A row of eight battery cells, 43 kg in all and 581 mm long, rests on two long supports, one under each side. This is the right one. The datum is its outer lower edge, at mid-row; y is positive to the rear.

- The cells' side faces lie 17 mm inward of the datum.
- End plates stand on it, each held by an M6 stud 30 mm inward, at y = ±321.2.
- In the upper row, an M6 bolt 15.5 mm inward, at y = ±315.2, also joins each end plate. The front bolt, or a pin in the lower row, locates its plate; the rear one must be able to move 6 mm back.
- In the upper row, those bolts are the only supports.
- A panel carrier needs an M6 stud 30 mm inward, at y = -356. Its upright's rear face is at y = -373.
- Cover screws enter the outer side 8.5 mm up, at y = -351, -270, 224 and 305.
- The cover's rear wall is at y = 341.
- Dry indoor use; 400 a year.

The upper row sets the section, because there the rail spans 630 mm between bolts. Half the cells' weight, 213 N, gives about 18 N m. A flat strip 40 x 2 mm would bear about 680 MPa. With a 36 mm upright the stress falls to about 26 MPa in plain bending, so I fold an angle from 2 mm galvanised sheet, cut by laser.

The 40 mm flange reaches 23 mm under the cells and has room for both lines of fasteners. The three stud holes are 6 mm, for pressed-in studs. At the front a round 6.6 mm hole locates the end plate. At the rear a slot 14 mm long lets the bolt go back by the required 6 mm.

The 3.2 mm cover holes begin less than 3 mm above the bend, so they are drilled after folding. The rail runs from y = -373 to 329.5, and its upright is slanted at both ends.

The model, in CadQuery:

```python
"""Rail right. Origin: under the heel of the angle, at the middle of the cell stack."""

import cadquery as cq

CLEAR = {3: 3.4, 4: 4.5, 5: 5.5, 6: 6.6, 8: 9, 10: 11}
CELLS = 8
CELL_T = 71.7
CELL_GAP = 1  # the foam's thickness at 0.13 MPa; at 0.44 MPa it has given 0.4 more
CELL_PITCH = CELL_T + CELL_GAP
STACK_L = CELLS * CELL_PITCH - CELL_GAP
LINER_T = 1
LINER_SQUEEZE = 0.1  # of the end liners under the rods' 4.5 kN
SHIM_T = 1
REAR_TRAVEL = 6
PRESS_T = 8
RAIL_T, RAIL_BEND_R = 2, 2
RAIL_X, RAIL_H, RAIL_W = 104, 36, 40
RAIL_FRONT, RAIL_REAR = -373, 329.5
RAIL_SLANT = 31
RAIL_PILOT_D, RAIL_PILOT_Z, RAIL_PILOT_Y = 3.2, 8.5, (-351, -270, 224, 305)  # for the screws of the outer cover
PLATE_Y = STACK_L / 2 + SHIM_T + LINER_T - LINER_SQUEEZE + PRESS_T
TAB_HOLE_Y = 15
FOOT_STUD_Y = 21
STUD_X = 74
TIER_BOLT_X = 88.5
PANEL_T = 2
PANEL_Y = -377
PANEL_BACK = PANEL_Y + PANEL_T
SILL_STUD_Y = 19
RAIL_STUD_D = 6
RAIL_STUD_HOLES = [(STUD_X - RAIL_X, y) for y in (PANEL_BACK + SILL_STUD_Y, -PLATE_Y - FOOT_STUD_Y, PLATE_Y + FOOT_STUD_Y)]
RAIL_DATUM = (TIER_BOLT_X - RAIL_X, -PLATE_Y - TAB_HOLE_Y)  # the tier bolt, or a pin on the lower tier, sets the front plate here until its feet are nutted
RAIL_SLOT, RAIL_SLOT_L = (TIER_BOLT_X - RAIL_X, PLATE_Y + TAB_HOLE_Y + REAR_TRAVEL / 2), 14

bend = RAIL_BEND_R + RAIL_T  # outer radius
rail = (
    cq.Workplane("XZ", origin=(0, RAIL_FRONT, 0))
    .moveTo(-RAIL_W, 0)
    .lineTo(-bend, 0)
    .tangentArcPoint((0, bend), relative=False)
    .lineTo(0, RAIL_H)
    .lineTo(-RAIL_T, RAIL_H)
    .lineTo(-RAIL_T, bend)
    .tangentArcPoint((-bend, RAIL_T), relative=False)
    .lineTo(-RAIL_W, RAIL_T)
    .close()
    .extrude(RAIL_FRONT - RAIL_REAR)
)

slants = (
    cq.Workplane("YZ")
    .polyline([(RAIL_FRONT, RAIL_H - RAIL_SLANT), (RAIL_FRONT + RAIL_SLANT, RAIL_H), (RAIL_FRONT, RAIL_H)])
    .close()
    .polyline([(RAIL_REAR, RAIL_H - RAIL_SLANT), (RAIL_REAR, RAIL_H), (RAIL_REAR - RAIL_SLANT, RAIL_H)])
    .close()
    .extrude(RAIL_T, both=True)
)
pilots = (
    cq.Workplane("YZ")
    .pushPoints([(y, RAIL_PILOT_Z) for y in RAIL_PILOT_Y])
    .circle(RAIL_PILOT_D / 2)
    .extrude(RAIL_T, both=True)
)
rail = rail.cut(slants).cut(pilots)

# clinch studs and tier bolts
studs = cq.Workplane("XY").pushPoints(RAIL_STUD_HOLES).circle(RAIL_STUD_D / 2).extrude(RAIL_T)
datum = cq.Workplane("XY").pushPoints([RAIL_DATUM]).circle(CLEAR[6] / 2).extrude(RAIL_T)
slot = cq.Workplane("XY").pushPoints([RAIL_SLOT]).slot2D(RAIL_SLOT_L, CLEAR[6], 90).extrude(RAIL_T)

result = rail.cut(studs).cut(datum).cut(slot)
```
